The front bumper of a robot vacuum carries a dark sensor window, and this piece frames it with a bright metallic line. Bumper and window share a face of 160 mm radius about a vertical axis, leaning inward by 0.6° toward the top. The bumper's recess is 76 × 28 mm with 8 mm corners and 1.5 mm deep; its floor is a land 4 mm wide. The window, on the same centre, is 73.1 × 25.1 mm with corners of 6.55 mm, and lies flush with the bumper. At each end, 35 mm from the centre, a 6 × 4 mm opening passes through the land. A rub strip lower down stands 0.8 mm proud and must stay the first thing to touch a wall. We need 60,000 a year.

A ring that follows a curved face is the main demand. Over its length the face falls back by 4.6 mm, so a flat blanked ring would not lie down. I mould it in ABS, which takes chrome plating well.

The outside is 75.8 × 27.8 mm, 0.1 mm clear of the recess all round. The inside is 73.2 × 25.2 mm, 0.05 mm clear of the window. Plating of 20 µm still fits both gaps. That leaves a line 1.3 mm wide.

The back follows the floor of the recess. The front stands 0.4 mm proud, so the frame takes a scuff before the window does, yet stays behind the rub strip. The mould's gate goes on the back at one end, where the opening in the land takes its stub.

CAD program (FreeCAD, mm):

```python
"""Window bezel. The origin is on the axis of the bumper's face, 48 below the window's centre; z is up and the front looks along -y."""

import math

import FreeCAD as App
import Part
from FreeCAD import Vector

DRAFT = 0.6
BODY_R = 160
BODY_TOP = 80
SEAM = 22  # height at which the bumper's face has the radius BODY_R
WINDOW_W, WINDOW_H, WINDOW_R, WINDOW_Z, WINDOW_T, BEZEL = 76, 28, 8, 48, 1.5, 1.3


def bumper_cone(depth):
    """All that lies deeper than that under the bumper's face."""
    r, height = BODY_R - depth, BODY_TOP - SEAM
    return Part.makeCone(r, r - height * math.tan(math.radians(DRAFT)), height, Vector(0, 0, SEAM))


def window_prism(less):
    w, h = WINDOW_W - 2 * less, WINDOW_H - 2 * less
    box = Part.makeBox(w, 40, h, Vector(-w / 2, -180, WINDOW_Z - h / 2))
    return box.makeFillet(WINDOW_R - less, [e for e in box.Edges if e.BoundBox.YLength > 1])


bezel = window_prism(0.1).common(bumper_cone(-0.4))
bezel = bezel.cut(bumper_cone(WINDOW_T)).cut(window_prism(BEZEL + 0.1))

result = bezel
Part.show(result)
```
